A ring is needed to hold the magnets of a small outrunner motor and close their magnetic circuit from behind.

Fourteen magnets with alternating poles are bonded inside it. Each has a face of 4.4 x 7 mm, and the field at that face is 1.24 T. Heights are from the motor's mounting face: the magnets reach from 5.4 to 12.4 mm. An aluminium spigot, 26.57 mm h7 across and 2 mm long, enters the ring from above, up to a shoulder at 13.6 mm; its lowest 0.8 mm is notched, and the magnets' upper ends stand in the notches. The ring must hold on it by itself, from -5 °C up and at 46,200 rpm. A fixed base 28.4 mm across lies underneath, with its top at 3.8 mm.

The motor works outdoors in dry weather. Rotating mass should be small. Yearly quantity: 1,200.

Half of each magnet's flux runs round through the wall to its neighbour, so the wall is sized by magnetism and not by strength. The ring is 9.4 mm long, from 4.2 mm, just clear of the base, to the shoulder. With a 1.25 mm wall it carries 1.24 x 4.4 x 7 / (2 x 1.25 x 9.4) = 1.6 T. At 1 mm that would be 2.0 T, where steel saturates; a thicker wall only adds mass at the rim.

C45 carries that flux, and it comes as tube. The ring is turned, bored and parted in one chucking, so bore and outside run true to each other, and then nickel plated against rust.

The bore is 26.5 mm H7, measured over the nickel: nominally 0.07 mm tight on the spigot, and at least 0.07 - 2 x 0.021 = 0.028 mm. In the cold the aluminium shrinks about 0.008 mm more than the steel, and at full speed the ring stretches by about 0.007 mm under its own and the magnets' pull, which leaves the fit at least 0.013 mm tight. Small chamfers of 0.3 mm lead the spigot in and break the lower outer edge.

The part in build123d (millimetres):

```python
"""Flux ring."""

from build123d import *

LEAD_IN = 0.3
RING_D, Z_RING, Z_BELL = 29, 4.2, 13.6
RING_BORE = 26.5  # the wall carries the magnets' flux at under 1.7 T


def outline(corners):
    """A face through corners (x, y) or (x, y, radius)."""
    with BuildSketch() as s:
        with BuildLine():
            FilletPolyline(*[c[:2] for c in corners], radius=[c[2] if len(c) > 2 else 0 for c in corners], close=True)
        make_face()
    face = s.face()
    return face if face.normal_at().Z > 0 else -face


def turned(profile):
    """A solid about z from corners (r, z) or (r, z, radius)."""
    return revolve(Plane.XZ * outline(profile), Axis.Z, mode=Mode.PRIVATE)


bore, c = RING_BORE / 2, LEAD_IN
with BuildPart() as p:
    add(turned([(bore, Z_RING), (RING_D / 2 - c, Z_RING), (RING_D / 2, Z_RING + c), (RING_D / 2, Z_BELL), (bore + c, Z_BELL), (bore, Z_BELL - c)]))

result = p.part
```
